- Swings a rubber blade across a camera's window in rain and dust.
- Datum: the wiper shaft's axis, with the arm parked; x sideways, y up.
- Window: centred at (0, 64), 33 mm in radius. The lens behind it needs its middle 44 mm wiped. Parked, the arm must leave the whole window free.
- Shaft: 6 mm with two flats 4 mm apart, 3.2 mm long and parallel to x when parked, then an M4 thread for a nut. It turns 70° toward the window.
- Blade: 66 mm long, on a leaf spring 6.4 mm wide behind the arm. Two 2 mm rivets at (33.8, 10.0) and (34.6, 14.4) hold the spring; the blade runs along their line to (46, 76).
- Loads: 2 N on the glass; 1.2 N m if the blade freezes fast.
- 100 a year.

The blade's line passes 31 mm beside the pivot, so a straight arm can't follow it. A cranked one goes sideways first, to an elbow at (34, 11), and then up beside the glass. Parked, its outer leg lies 43 mm from the window's centre, and its edge clears the opening by 6 mm. After 70° the blade has passed the centre by nearly 24 mm, so the 44 mm circle is wiped. A strip at the window's far edge is not.

The arm is flat, so it is laser-cut from 304 stainless. The sheet is 3.42 mm thick, a little more than the flats are long, so the nut clamps the arm and not the shaft's shoulder. The inner leg is 11 mm wide and the outer one 8. With the blade frozen, 1.2 N m bends the arm to less than 25 MPa. The hole's two flats carry the torque, and two 2.1 mm holes take the spring's rivets.

The part in OpenSCAD (millimetres):

```openscad
// Wiper arm.

$fn = 96;

WIPER_ARM_T = 3.42;
WIPER_ARM = [[0, 0], [34, 11], [46, 76]];  // pivot, elbow and tip
LEAF_RIVETS = [[-1, 0], [3.5, 0]];

pivot = WIPER_ARM[0];
elbow = WIPER_ARM[1];
tip = WIPER_ARM[2];

module holes(points, d) {
    for (p = points)
        translate(p) circle(d = d);
}

// At a, with x along the leg to b.
module leg(a, b) {
    translate(a)
        rotate(atan2(b[1] - a[1], b[0] - a[0]))
            children();
}

module slot(a, b, width) {
    leg(a, b)
        hull() {
            circle(d = width);
            translate([norm(b - a), 0]) circle(d = width);
        }
}

module shaft_flats(across, d) {
    intersection() {
        circle(d = d);
        square([d, across], center = true);
    }
}

linear_extrude(height = WIPER_ARM_T)
    difference() {
        union() {
            circle(r = 8);
            slot(pivot, elbow, 11);
            slot(elbow, tip, 8);
        }
        shaft_flats(4.2, 6.2);
        leg(elbow, tip) holes(LEAF_RIVETS, 2.1);
    }
```
